This shell closes the back of a surveying instrument and carries its operating console. Take x from the middle, y backward from the standing axis, z up from the tripod face. The yoke's back is at y 59.5 up to z 125, then draws in past y 54.8 at z 143 to y 50 from z 204 up, with M3 threads at (x, z) (±67, 119), (±60, 212) and (±60, 272). The telescope must look out between x ±37.5 from z 149 up, and a hand reach the grip above. The handle's back is at y 53 from z 317 up; its rubber grip, x ±55.5, reaches back to y 54 and down to z 346. Cables come through a yoke window, x ±45, z 90 to 114.5, which must be sealed with 0.8 mm of squeezed foam. The console, 127 x 76, leans 21 degrees about y 83.8, z 94.5, with 2.2 mm screws from behind at ±57 across and ±31 along its slope. Side covers leave x ±73.2, narrowing to ±67.3 at z 40; another cap begins at z 364, and the chin below ends at y 94.2, z 49.7. IP55, 1,500 a year.

One PC-ABS moulding, 2.5 mm thick, spans from the console to the handle and keeps a 0.3 mm seam to the side covers. Its top stops at z 363.4.

A window frees the telescope: ±44 mm wide from z 144, opening to ±58.5 higher up for the hand, and ending at z 351. A 2 mm collar round it stiffens the long edges. Beside the handle it starts at y 53.3; along the top edge that would run up to 0.6 mm into the rubber grip. From z 349 up the collar therefore starts at y 54.5, 0.6 mm clear of the rubber.

Toward the yoke the cable passage has to be tight, so a duct with 1.8 mm walls runs from the console's face to y 60.3 and presses the foam round the yoke's window. Six 8.6 mm bosses stand on the yoke, with 1.8 mm of plastic under each sunk screw head.

All holes run along y, the way the mould opens. The console's screws cross them at 21 degrees; over a 2.5 mm wall that costs 1 mm. The holes are 3.6 mm, which is 3.9 along the sloping wall, and leave 2.9 for a 2.2 mm screw. They open into the console's room, so they have to be tight too. On the inner face each hole reaches 2.4 mm from its screw's axis, past the rim of the 4.2 mm head: a 6 mm nylon washer, bedded in sealant, must cover it.

The model, in CadQuery:

```python
"""Rear shell."""

import math
import cadquery as cq

WALL = 2.5  # mouldings
SEAM = 0.3
GASKET_GAP = 0.8
CLEAR = {3: 3.4}  # clearance holes
SIDE, FRONT = "YZ", "XZ"


def tan(angle):
    return math.tan(math.radians(angle))


def box_corners(u0, u1, v0, v1, radius=0):
    return [(u0, v0, radius), (u1, v0, radius), (u1, v1, radius), (u0, v1, radius)]


def both_sides(half):
    """Corners of a symmetric outline from its right half, which runs upward."""
    return half + [(-u, v, r) for u, v, r in reversed(half) if u]


def outline(corners, plane, height=0, inset=0):
    """A closed wire through corners (u, v, radius) that run anticlockwise, moved inward by inset."""
    points = [cq.Vector(u, v) for u, v, _ in corners]
    wire = cq.Workplane(plane).workplane(offset=height)
    for k, corner in enumerate(points):
        come = (corner - points[k - 1]).normalized()
        go = (points[(k + 1) % len(points)] - corner).normalized()
        bend = math.atan2(come.cross(go).z, come.dot(go))
        inward = cq.Vector(0, 0, 1).cross(come + go).normalized()
        point = corner + inward * (inset / math.cos(bend / 2))
        radius = corners[k][2] and max(corners[k][2] - math.copysign(1, bend) * inset, 0.3)
        reach = radius * abs(math.tan(bend / 2))
        start, end = point - come * reach, point + go * reach
        wire = wire.lineTo(start.x, start.y) if k else wire.moveTo(start.x, start.y)
        if radius:
            crown = point + inward * math.copysign(radius / math.cos(bend / 2) - radius, bend)
            wire = wire.threePointArc(crown, end)
    return wire.close()


def slab(corners, plane, start, end, inset=0):
    """Extrudes an outline between two heights."""
    return outline(corners, plane, start, inset).extrude(end - start)


def drafted(corners, plane, start, end, angle, inset=0):
    """Extrudes an outline that narrows by angle from start to end."""
    foot = outline(corners, plane, start, inset).val()
    head = outline(corners, plane, end, inset + abs(end - start) * tan(angle)).val()
    return cq.Workplane(obj=cq.Solid.makeLoft([foot, head], True))


def pegs(steps, x, z):
    """A solid round along y through steps of (diameter, y)."""
    profile = [(0, steps[0][1]), *((d / 2, y) for d, y in steps), (0, steps[-1][1])]
    return cq.Workplane("XY", origin=(x, 0, z)).polyline(profile).close().revolve(360, (0, 0), (0, 1))


YOKE_X = 72.4  # side faces
RIM_X = YOKE_X + GASKET_GAP  # where covers and caps begin
GAP_Z = 149
BACK_Y = 50
SKIRT_Y = 59.5
SHOULDER_Z = 317.5
YOKE_STEP = [(SKIRT_Y, 128, 20), (54.8, 143, 20), (BACK_Y, 200, 100)]  # where the yoke's back draws in: y, z, radius
CONSOLE_FOOT, CONSOLE_HEAD = (100.5, 52), (62, 150)
BACK_LINE = [(*CONSOLE_FOOT, 6), (*CONSOLE_HEAD, 120), (55, 290, 600)]
ARCH_BACK = 53
GRIP_ROOM = (54.5, 349)  # y, z: from this height up, the window's collar starts here, clear of the rubber grip
SHELL_SCREWS = [(way * x, z) for way in (-1, 1) for x, z in ((67, 119), (60, 212), (60, 272))]
BACK_WINDOW = box_corners(-45, 45, 90, 114.5, 6)


def yoke_step(depth):
    """The step in the yoke's back, so deep under its face."""
    return [(y - depth, z - 0.15 * depth, r) for y, z, r in YOKE_STEP]


HANDLE_CAP_FOOT = 364
TAIL_X = 68.5


def tail_line(gap=0):
    """What lies between the two side covers, behind the yoke."""
    return both_sides([(TAIL_X - 1.2 - gap, 20, 0), (TAIL_X - 1.2 - gap, 40, 0), (RIM_X - gap, 72, 0), (RIM_X - gap, 400, 0)])


CONSOLE_LEAN = math.atan2(CONSOLE_FOOT[0] - CONSOLE_HEAD[0], CONSOLE_HEAD[1] - CONSOLE_FOOT[1])
CONSOLE = cq.Plane(
    origin=(0, CONSOLE_FOOT[0] - 42.5 * math.tan(CONSOLE_LEAN), CONSOLE_FOOT[1] + 42.5),
    xDir=(-1, 0, 0),
    normal=(0, math.cos(CONSOLE_LEAN), math.sin(CONSOLE_LEAN)),
)
CONSOLE_SCREWS = [(u, v) for u in (-57, 57) for v in (-31, 31)]
SHELL_WINDOW = both_sides([(44, 144, 6), (44, 319, 4), (58.5, 319, 4), (58.5, 351, 6)])
SHELL_FOOT, SHELL_FLOOR = (94.6, 49.8), 1.8
SHELL_TOP = HANDLE_CAP_FOOT - 2 * SEAM  # the seam has room for the stub of its gate
DUCT_Y, DUCT_WALL = SKIRT_Y + GASKET_GAP, 1.8  # joins the console's room to the yoke's, through its back window


def yoke_back(gap):
    """All that lies in front of the yoke's and the handle's back, with room for the grip."""
    return [
        (20, 20, 0),
        (SHELL_FOOT[0], 20, 0),
        (SHELL_FOOT[0], 54, 0),
        (SKIRT_Y + gap, 90, 0),
        *yoke_step(-gap),
        (BACK_Y + gap, SHOULDER_Z - 1, 0),
        (ARCH_BACK + gap, SHOULDER_Z - 1, 0),
        (ARCH_BACK + gap, GRIP_ROOM[1], 0),
        (*GRIP_ROOM, 0),
        (GRIP_ROOM[0], 380, 0),
        (20, 380, 0),
    ]


def shell_body(inset=0):
    """What lies under the rear shell's face."""
    corners = [(30, 25.6, 0), *BACK_LINE, (60.6, 385, 0), (30, 385, 0)]
    return slab(corners, SIDE, -80 - inset, 80 + inset, inset)


def shell_seat(z):
    """Where a screw's boss stands on the yoke."""
    return BACK_Y if z > GAP_Z else SKIRT_Y


mid_wall = shell_body(WALL / 2)  # bosses and collars end within the wall
piece = shell_body().cut(shell_body(WALL))

# the window's collar, rounded where it meets the inside of the wall
piece = piece.union(drafted(SHELL_WINDOW, FRONT, -45, -70, -0.8, -2).intersect(mid_wall))
piece = piece.edges(cq.selectors.BoxSelector((-65, 46, 138), (65, 70, 358), boundingbox=True)).fillet(WALL / 2)
piece = piece.cut(slab(yoke_back(SEAM), SIDE, -90, 90))

for x, z in SHELL_SCREWS:
    seat = shell_seat(z)
    boss = pegs([(8.6, seat), (8.6 + 2 * (80 - seat) * tan(0.8), 80)], x, z)
    hole = pegs([(CLEAR[3], 45), (CLEAR[3], seat + SHELL_FLOOR), (6, seat + SHELL_FLOOR), (6.5, 82)], x, z)
    piece = piece.union(boss.intersect(mid_wall)).cut(hole)

piece = piece.cut(drafted(SHELL_WINDOW, FRONT, -45, -70, -0.8))
piece = piece.intersect(slab([(u, min(v, SHELL_TOP), r) for u, v, r in tail_line(SEAM)], FRONT, -40, -110))

# the duct, rounded where it meets the inside of the wall
piece = piece.union(drafted(BACK_WINDOW, FRONT, -DUCT_Y, -100, -0.6, -1 - DUCT_WALL).intersect(mid_wall))
piece = piece.edges(cq.selectors.BoxSelector((-52, 65, 84), (52, 92, 121), boundingbox=True)).fillet(WALL / 2)
piece = piece.cut(drafted(BACK_WINDOW, FRONT, -SKIRT_Y, -100, -0.6, -1))

console_spots = [CONSOLE.toWorldCoords((u, v, -WALL / 2)) for u, v in CONSOLE_SCREWS]
piece = piece.cut(
    cq.Workplane(FRONT, origin=(0, 60, 0))
    .pushPoints([(spot.x, spot.z) for spot in console_spots])
    .circle(3.6 / 2)
    .extrude(-50)
)

result = piece
```
